The front of a drone's wing must close the gap between two plywood skins and take knocks from branches and handling.

With the skins and a web behind them it also forms the closed box that bears the twist of the boom under the wing: up to 34 N m, when one lift motor alone pulls with 60 N, 560 mm from the main spar. The box encloses about 5600 mm².

Section, from the underside forward and round the nose, in mm:
- radius 50 through 17°, a 10 flat, radius 7.5 through 117°, a 1 flat, radius 35 through 32°.
- The lower skin ends at the middle of the 10 flat, the upper skin at the middle of the 1 flat. Both are 0.8 thick, with 0.1 of glue.

Along the span:
- The nose section is constant and straight, and swept aft by 1.1° toward the tip.
- 1126 is free between the root and the tip piece, measured square to the root.
- Ribs behind it stand up to 104 apart and are cut to suit.

One per wing, left and right: 80 a year.

A constant, straight section is what a wood moulding offers, so this piece is spruce, shaped by the length and sawn off. Spruce is light, takes the same glue as the plywood, and can be sanded or patched after a knock.

It is a curved strip 2.6 mm thick, hollow behind, which bridges the 104 mm between ribs without the weight of a solid nose.

At each edge the surface steps in by 0.9 mm, the skin's 0.8 mm and the glue's 0.1 mm. The skins then lie flush on tongues about 1.7 mm thick. The lower tongue is about 5 mm wide and the upper about 10 mm.

The boom's twist puts 34 000 / (2 × 5600) = 3.0 N/mm of shear along each seam. On the narrower tongue that is 0.6 MPa in the glue and 1.8 MPa in the 1.7 mm of wood, and spruce bears about 6 MPa along its grain. The glue must therefore run unbroken along both tongues.

Along the sweep the room is 1126 / cos 1.1° = 1126.2 mm, so at 1125.6 mm it leaves 0.6 mm to be filled, about 0.3 mm at each end. The ends are sawn square, so each gap tapers by about 0.3 mm over the nose's depth of 15 mm. With no holes or handed features, one piece serves both wings.

The part in CadQuery (millimetres):

```python
"""Leading edge."""

import math
import cadquery as cq

BOND = 0.1  # glue line
ROOT = 124
TIP_SEAM = 1250
SWEEP = 1.1
NOSE_ARCS, BACK_ARC, ARC_FLAT = [(50, 17), (7.5, 117), (35, 32), (200, 14)], (400, 13), 1
NOSE_FLAT, NOSE_T, NOSE_L = 10, 2.6, TIP_SEAM - ROOT - 0.4  # the skins lie in the rebates of a spruce leading edge, and the seams are filled
CREST_Y = -40
CREST_FLAT = 10
SKIN_END = 72
SKIN = 0.8  # the plywood skins, upper and lower
WEB_Y = 64


def crest_front(x):
    """Where the nose arcs end: the wing tapers by a flat on its crest."""
    return CREST_Y - CREST_FLAT - (TIP_SEAM - x) * math.tan(math.radians(SWEEP))


def wing_contour(x, inset, end):
    """The section at x, from y = end forward under the wing, round the nose and back to y = end: (y, z) points, two for a flat and three for an arc."""
    y, z, heading, runs = 0, inset, 0, []
    for k, (radius, angle) in enumerate((*NOSE_ARCS, BACK_ARC)):
        flat = {1: NOSE_FLAT, len(NOSE_ARCS): CREST_Y - crest_front(x)}.get(k, ARC_FLAT)
        if k:
            runs.append([(y, z), (y - flat * math.cos(heading), z + flat * math.sin(heading))])
            y, z = runs[-1][-1]
        turns = [heading + math.radians(angle) * share for share in (0, 0.5, 1)]
        runs.append([(y - (radius - inset) * (math.sin(a) - math.sin(heading)), z + (radius - inset) * (math.cos(heading) - math.cos(a))) for a in turns])
        (y, z), heading = runs[-1][-1], turns[-1]
    shift = CREST_Y - runs[-1][0][0]
    runs = [[(y + shift, z) for y, z in run] for run in runs]
    y, z = runs[-1][-1]
    return [[(end, inset), runs[0][0]], *runs, [(y, z), (end, z - (end - y) * math.tan(math.radians(BACK_ARC[1])))]]


def middle(run):
    return tuple((a + b) / 2 for a, b in zip(*run))


def nose_seam(x):
    """Where the lower skin ends."""
    return middle(wing_contour(x, 0, SKIN_END)[2])[0]


def section_plane():
    return cq.Workplane("YZ", origin=(-NOSE_L / 2, 0, 0))


def nose_zone(x, tongues, grow=0):
    """All ahead of the skins' front edges, or ahead of the ends of the leading edge's tongues."""
    outer, inner = ((runs[2][0], runs[5][1]) if tongues else (middle(runs[2]), middle(runs[4])) for runs in (wing_contour(x, inset, SKIN_END) for inset in (-5, 5)))
    points = [(y + grow, z) for y, z in (outer[0], *inner, outer[1], (-200, 40), (-200, -10))]
    return section_plane().polyline(points).close().extrude(NOSE_L)


def rib(x, inset=SKIN + BOND, end=WEB_Y):
    runs = wing_contour(x, inset, end)
    outline = section_plane().moveTo(*runs[0][0])
    for run in runs:
        outline = outline.lineTo(*run[1]) if len(run) == 2 else outline.threePointArc(*run[1:])
    return outline.close().extrude(NOSE_L)


# The leading edge, with its section at the root
moulding = (
    rib(ROOT, 0)
    .intersect(nose_zone(ROOT, False, -BOND))
    .union(rib(ROOT).intersect(nose_zone(ROOT, True)))
    .cut(rib(ROOT, NOSE_T))
    .translate((0, -nose_seam(ROOT), 0))
)

result = moulding
```
